A survey drone's equipment sits in a box between two upright plywood sides. This cross wall ties the sides together and guides the battery's two leads to the power board behind it. Sizes in mm: x from the centreline, z up from the belly.

- Box sides: inner faces at x ±50, each 2 thick, with slots 3.2 wide and 14.2 high centred at z 80 and z 106.
- A 3 thick deck butts against the wall's rear face, from z 66 to 69.
- Leads: 8 in diameter, at x ±11, z 134. Each wears a rubber grommet for a 14 hole in a 3 panel. The cable lugs are already crimped on, so the leads can't be threaded through.
- Cooling air must pass to the boards behind.
- A thin lead crosses at x -44, z 138. Foam hangs over the middle down to z 144.
- 300 a year.

The grommets want a 3 mm panel and the sides have slots for tabs, so I cut a flat wall from 3 mm plywood by laser. Two tabs a side, 14 mm high, reach through the 2 mm box sides and set the wall's height while the glue dries.

A closed hole would mean crimping the lugs after assembly. Each grommet hole is therefore a keyhole: a 14 mm circle with a 12 mm throat open at the top. The rubber squeezes in by 1 mm a side and then stays put.

Only the middle 50 mm rises to z 143 to hold the grommets, just under the foam. The shoulders stop at z 118, which leaves the thin lead 20 mm higher free to cross.

An 82 × 38 mm window with 10 mm corners lets air through. It begins 3 mm above the deck, so the deck's edge still has solid wood to bear on. Strips 9 mm wide remain at the sides.

CAD program (build123d, mm):

```python
"""Front former, drawn flat: y is the height above the belly, and z runs forward from the rear face. The grommets, with their leads in them, snap in from above."""

from build123d import *

SIDES = (1, -1)  # left, right
PLY, SIDE_PLY = 3, 2
BOX_HALF = 50
FORMER_TAB_Z = (80, 106)
FORMER_TAB = 14
DECK_Z = 66
DECK_TOP = DECK_Z + PLY
GROMMET_X = 11
GROMMET_Z = 134
GROMMET_D = 14


def oblong(u0, u1, v0, v1):
    (u0, u1), (v0, v1) = sorted((u0, u1)), sorted((v0, v1))
    return outline([(u0, v0), (u1, v0), (u1, v1), (u0, v1)])


def outline(points):
    """A face through points given anticlockwise."""
    return Face(Wire.make_polygon(points))


def disc(u, v, d):
    return Pos(u, v) * Face(Wire.make_circle(d / 2))


def former(bottom, top, additions, openings):
    with BuildPart() as plate:
        with BuildSketch():
            add([oblong(-BOX_HALF, BOX_HALF, bottom, top), *additions])
            with Locations(*[(0, z) for z in FORMER_TAB_Z]):
                Rectangle(2 * (BOX_HALF + SIDE_PLY), FORMER_TAB)
            add(openings, mode=Mode.SUBTRACT)
        extrude(amount=PLY)
    return plate.part


top, throat = GROMMET_Z + 9, GROMMET_D - 2
keyhole = [disc(0, GROMMET_Z, GROMMET_D), oblong(-throat / 2, throat / 2, GROMMET_Z, top)]
window = oblong(-41, 41, DECK_TOP + 3, 110)
window = window.fillet_2d(10, window.vertices())

result = former(DECK_Z - 4, 118, [oblong(-GROMMET_X - GROMMET_D, GROMMET_X + GROMMET_D, 110, top)], [window, *(Pos(s * GROMMET_X, 0) * face for s in SIDES for face in keyhole)])
```
